- One of a pair of upright plates, faces 168 mm apart, that carry a vehicle's front suspension. Sizes are from centreline and ground.
- Frame members, 40 mm square, pass through at ±50 and ±130, centred 210 high. A 40 mm cross beam lies on the outer face, 654 to 694 high.
- Two 6 mm webs, welded between the plates at ±140, stand on the outer members, 230 to 410 high.
- Pivot bolts, 13 mm shanks: ±175, at 202 and 354, aligned across the pair.
- 40 mm damper supports butt on at ±255, 576 high. Damper bolts and a 25 mm socket pass at 531.
- Steering gear: M10 at ±55, 354 high. Fuse box: M5 at ±43, 365. Horn: M5 at 110, 327 and 403.
- Cables pass within ±165 just under the cross beam, and two steering leads at 130 and 150, 576 and 570 high; hoses at ±90, 285 high.
- Loads: 5.2 kN fore and aft, shared by the pair, and 6.6 kN sideways at a lower pivot; 5.8 kN up at each damper support.
- Spray; 400 a year.

Nearly everything here is a position in one plane, which suits a flat laser-cut plate: 6061-T6, 12 mm thick, welded to the frame.

Four notches, open at the bottom, let the plate drop over the members that run through. The lower pivots lie 25 mm outside the outer members, so fore-and-aft load bends little plate: 2,600 N × 25 mm / (40 × 12² / 6) = 68 MPa on each of the pair. The same braking puts the 6.6 kN sideways through that section, 6,600 / (40 × 12) = 14 MPa more: 82 MPa in all, under the 110 MPa 6061 keeps beside a weld. A 10 mm plate would reach 98 + 16.5 = 114 MPa, 4 over. The extra 2 mm lie outward, so that the faces stay 168 mm apart; the designers of the cross beams and the steering gear are asked to move them out by 2 mm. On a 13 mm shank, 6.6 kN gives 42 MPa of bearing in the 12 mm plate. The upper pivots have no member beside them; the webs back the plate there.

The plate is 400 mm wide below and 580 above, where it reaches the damper supports. A large window for the cables leaves 90 mm columns under the cross beam, at 5,800 / 1,080 = 5 MPa. A smaller one passes the hoses.

Pivot holes are reamed in line after welding, and masked from the powder. The damper bolts get 26 mm holes.

The model, in OpenSCAD:

```openscad
// Bulkhead.

$fn = 96;

PLATE = 12;  // thickness of this plate; 10 is too thin beside the lower pivots
WISHBONE_T = 10;  // thickness of the lower wishbone, from which the damper's height follows
PIVOT_Y = 175;
WISHBONE_Z = [202, 354];
FIT_D = 13;
RACK_FOOT_Y = 55;
DAMPER_L = 305;
LUG_H = 25;
FRONT_DAMPER_Y = [315, 255];
BAR = [40, 40, 3];
FRAME_TOP = 694;
SPINE_Y = 50;
SPINE_Z = 210;
PIVOT_RAIL_Y = 130;
FUSE_Z = [365, 400];
HORN_Y = 110;
FUSE_EARS = [[-43, 0], [43, 0]];
HORN_EARS = [[0, -38], [0, 38]];
SIDES = [1, -1];
FRONT_EYE_Z = WISHBONE_Z[0] + WISHBONE_T / 2 + LUG_H;
FRONT_TOP_Z = FRONT_EYE_Z + sqrt(pow(DAMPER_L, 2) - pow(FRONT_DAMPER_Y[0] - FRONT_DAMPER_Y[1], 2));
BULKHEAD_SCREWS = [
    for (e = FUSE_EARS) [e[0], FUSE_Z[0] + e[1]],
    for (e = HORN_EARS) [HORN_Y + e[0], FUSE_Z[0] + e[1]]
];

function unit(v) = v / norm(v);

// Points of the arc that rounds corner c = [u, v, radius] between its neighbours.
function corner_arc(before, c, after) =
    let (
        p = [c[0], c[1]],
        a = unit([before[0], before[1]] - p),
        b = unit([after[0], after[1]] - p),
        half_angle = acos(a * b) / 2,
        centre = p + unit(a + b) * c[2] / sin(half_angle),
        middle = atan2(-a[1] - b[1], -a[0] - b[0]),
        sweep = sign(cross(-a, b)) * (180 - 2 * half_angle),
        steps = ceil($fn * abs(sweep) / 360)
    )
    [for (i = [0 : steps])
        let (t = middle + sweep * (i / steps - 0.5))
        centre + c[2] * [cos(t), sin(t)]];

// A flat face through corners [u, v, radius].
module outline(corners) {
    n = len(corners);
    polygon([
        for (k = [0 : n - 1])
            each corner_arc(corners[(k + n - 1) % n], corners[k], corners[(k + 1) % n])
    ]);
}

module oblong(u0, u1, v0, v1, r) {
    outline([[u0, v0, r], [u1, v0, r], [u1, v1, r], [u0, v1, r]]);
}

module holes(d, centres) {
    for (c = centres) translate(c) circle(d = d);
}

half = [
    [PIVOT_Y + 25, 178, 22],
    [PIVOT_Y + 25, 420, 40],
    [FRONT_DAMPER_Y[1] + 35, 520, 40],
    [FRONT_DAMPER_Y[1] + 35, FRAME_TOP - 8, 5]
];

// The plate's face, drawn in (y, z).
module face() {
    difference() {
        outline(concat(half, [for (i = [len(half) - 1 : -1 : 0]) [-half[i][0], half[i][1], half[i][2]]]));

        outline([[-135, 420, 25], [135, 420, 25], [200, 520, 25], [200, 658, 25], [-200, 658, 25], [-200, 520, 25]]);
        oblong(-130, 130, 262, 310, 20);
        for (y = [-PIVOT_RAIL_Y, -SPINE_Y, SPINE_Y, PIVOT_RAIL_Y])
            oblong(y - BAR[0] / 2 - 0.3, y + BAR[0] / 2 + 0.3, 170, SPINE_Z + BAR[1] / 2, 2);
        holes(FIT_D, [for (s = SIDES) for (z = WISHBONE_Z) [s * PIVOT_Y, z]]);  // reamed in line after welding
        holes(11, [for (s = SIDES) [s * RACK_FOOT_Y, WISHBONE_Z[1]]]);
        holes(26, [for (s = SIDES) [s * FRONT_DAMPER_Y[1], FRONT_TOP_Z]]);  // the damper's bolt and its socket pass
        holes(5, BULKHEAD_SCREWS);  // M5, for fuse box and horn
    }
}

module plate() {
    rotate([90, 0, 90])
        linear_extrude(height = PLATE, center = true)
            face();
}

plate();
```
